The barrel holds 10 mL of solder paste at up to 6.9 bar, and the user must see the level. Heights are from the flange's underside, which hangs on a collar with a 28.8 mm rim and an 18.9 mm bore. The outside follows stock cartridges: a tube of 18.5 to 18.7 mm and a two-eared flange 34.4 by 22 mm, 3 mm thick. A soft piston with 16.0 mm lips starts with its front lip 12.4 mm down; its nose slopes 31 degrees from flat. Below, a Luer lock needle to ISO 80369-7 screws on, with a 6% socket 4.29 mm at the mouth and 7.8 mm deep, and lugs 7.8 mm across. The moulder has no unscrewing cores. Flux and alcohol are present. Make 100,000 a year.

Clarified PP shows the paste and is soft enough to strip off a core. Long contact with flux is to be tested. The bore runs to 74 mm, which gives 61.6 mm of travel and about 11.7 mL. It narrows from 15.9 to 15.3 mm: 0.25 degrees a side lets a polished core draw, and the soft lips follow. The thinnest tube wall is 1.34 mm, so 6.9 bar causes 0.69 × 15.9 / (2 × 1.34) = 4.1 MPa of hoop stress. The inner cone matches the piston's 31 degrees.

The nozzle has a 3.97 mm tip, a 6% taper and a 2 mm outlet, and stands 2.1 mm out of the lock's sleeve. The two-start lock thread is only 0.275 mm deep, with 45 degree flanks, so that it strips off a plain core. Its 7.35 mm crest catches the lugs by 0.22 mm a side. That departs from the standard's 7.2 mm and 25 degrees, so the tightening limit must be tested. A chamfer at the mouth leads the piston in.

The model, in CadQuery:

```python
"""Barrel."""

from math import asin, degrees, radians, tan
import cadquery as cq

DRAFT, CORE_DRAFT, BLEND, SEAM_H = 1, 0.6, 0.4, 0.1
BARREL_D, BORE, BORE_L = 18.6, 15.6, 74  # the bore at half its length
BORE_DRAFT = 0.25  # the polished core needs it, and the piston's lips take it up
MOUTH_CHAMFER = 0.8
FLANGE_L, FLANGE_T, EAR_W, EAR_R = 34.4, 3, 14, 3
FLANGE_W, FLANGE_FLAT = 22, 9
CONE_ANGLE, CONE_WALL, SHOULDER_R = 31, 1.8, 2.5
LUER_TIP, LUER_TAPER, LUER_L, LUER_PROUD, LUER_BORE = 3.97, 0.06, 9, 2.1, 2
LOCK_D, LOCK_END, LOCK_ROOT, LOCK_LEAD, THREAD_TOP, LOCK_FLOOR_R = 10.4, 85.8, 7.9, 5, 0.4, 0.7
LOCK_CREST, THREAD_FLANK = 7.35, 45  # shallower and softer than the standard's 7.2 and 25 degrees, so that it strips off its core
HUB_MOUTH = 4.29
HUB_DRAW = 0.3
TAB_SPAN = 7.8
TAB_W = 3
TAB_H = 0.7
HUB_TURN = 45
NOZZLE_END = LOCK_END + LUER_PROUD
HUB_ENGAGED = (HUB_MOUTH - LUER_TIP) / LUER_TAPER + HUB_DRAW
TAB_Z = HUB_ENGAGED - NOZZLE_END - TAB_H  # in the barrel
SLOPE, CORE_SLOPE, BORE_SLOPE, CONE_SLOPE, FLANK_SLOPE = (tan(radians(angle)) for angle in (DRAFT, CORE_DRAFT, BORE_DRAFT, CONE_ANGLE, THREAD_FLANK))
BORE_FRONT, BORE_REAR = BORE - BORE_L * BORE_SLOPE, BORE + BORE_L * BORE_SLOPE


def corner(sketch, at):
    return sketch.reset().vertices(cq.selectors.NearestToPointSelector(at))


def cone_point(radius, wall=0):
    """(r, z) on the barrel's cone, inside, or `wall` further out."""
    return radius, -BORE_L - (BORE / 2 - radius) * CONE_SLOPE - wall


def lock_widening(z):
    """The lock's root and crest have their sizes under the hub's tabs, and their radii grow by this toward the mouth."""
    return (TAB_Z - z) * CORE_SLOPE


def lock_thread():
    """Two right-hand ribs, turned so that the hub's tabs bear on their rear flanks."""
    base = THREAD_TOP + (LOCK_ROOT + BLEND / 2 - LOCK_CREST) * FLANK_SLOPE
    start = base / 2 + BLEND - LOCK_END
    root, crest = (d / 2 + lock_widening(start) for d in (LOCK_ROOT + BLEND / 2, LOCK_CREST))
    climb = TAB_Z - THREAD_TOP / 2 - (TAB_SPAN - LOCK_CREST) / 2 * FLANK_SLOPE - start
    turn = HUB_TURN + degrees(asin(TAB_W / TAB_SPAN)) - 360 * climb / LOCK_LEAD
    path = cq.Wire.makeHelix(
        LOCK_LEAD,
        LUER_L - LUER_PROUD - LOCK_FLOOR_R - base - 2 * BLEND,
        root,
        center=cq.Vector(0, 0, start),
        angle=-CORE_DRAFT,
    )
    thread = (
        cq.Workplane("XZ")
        .polyline([(root, start - base / 2), (root, start + base / 2), (crest, start + THREAD_TOP / 2), (crest, start - THREAD_TOP / 2)])
        .close()
        .sweep(path, isFrenet=True)
    )
    return [thread.rotate((0, 0, 0), (0, 0, 1), turn + half) for half in (0, 180)]


def barrel_bore():
    """Outlet, cone, bore and mouth."""
    throat, mouth = cone_point(LUER_BORE / 2 + LUER_L * SLOPE), BORE_REAR / 2
    section = cq.Sketch().polygon([
        (0, FLANGE_T), (0, -NOZZLE_END), (LUER_BORE / 2, -NOZZLE_END), throat, cone_point(BORE_FRONT / 2),
        (mouth, FLANGE_T - 2 * MOUTH_CHAMFER), (mouth + MOUTH_CHAMFER, FLANGE_T), (0, FLANGE_T),
    ])
    corner(section, throat).fillet(BLEND)
    return cq.Workplane("XZ").placeSketch(section).revolve(360, (0, 0, 0), (0, 1, 0))


shoulder, lock_end = cone_point(BARREL_D / 2, CONE_WALL), (LOCK_D / 2, -LOCK_END)
lock_root = cone_point(LOCK_D / 2 + LUER_L * SLOPE, CONE_WALL)

# Flange with two ears
half = [(FLANGE_W / 2, -FLANGE_FLAT / 2), (FLANGE_W / 2, FLANGE_FLAT / 2), (EAR_W / 2, FLANGE_L / 2), (-EAR_W / 2, FLANGE_L / 2)]
flange = cq.Sketch().polygon([*half, *((-x, -y) for x, y in half), half[0]]).vertices().fillet(EAR_R)
barrel = (
    cq.Workplane("XY")
    .placeSketch(flange)
    .extrude(FLANGE_T, taper=DRAFT)
    .faces(">Z")
    .edges()
    .fillet(BLEND)
)

# Tube, lock collar, and the shoulder with its seam
outside = cq.Sketch().polygon([(0, 0), (0, -LOCK_END), lock_end, lock_root, shoulder, (BARREL_D / 2, 0), (0, 0)])
for at, radius in ((shoulder, SHOULDER_R), (lock_root, BLEND), (lock_end, BLEND)):
    corner(outside, at).fillet(radius)
tube = cq.Workplane("XZ").placeSketch(outside).revolve(360, (0, 0, 0), (0, 1, 0))
seam = cq.Solid.makeTorus(BARREL_D / 2, SEAM_H, cq.Vector(0, 0, SHOULDER_R / 2 - BORE_L), cq.Vector(0, 0, 1))
barrel = barrel.union(tube).union(cq.Workplane(obj=seam))

# Luer nozzle and thread
floor = (0, 0, LUER_L - NOZZLE_END)
tip = cq.Vector(0, 0, -NOZZLE_END)
lock = cq.Solid.makeCone(*(LOCK_ROOT / 2 + lock_widening(up - NOZZLE_END) for up in (0, LUER_L)), LUER_L, tip)
nozzle = cq.Solid.makeCone(LUER_TIP / 2, (LUER_TIP + LUER_TAPER * LUER_L) / 2, LUER_L, tip)
barrel = (
    barrel.cut(cq.Workplane(obj=lock))
    .union(cq.Workplane(obj=nozzle))
    .faces(cq.selectors.NearestToPointSelector(floor))
    .edges()
    .fillet(LOCK_FLOOR_R)
)
for rib in lock_thread():
    barrel = barrel.union(rib)

result = barrel.cut(barrel_bore())
```
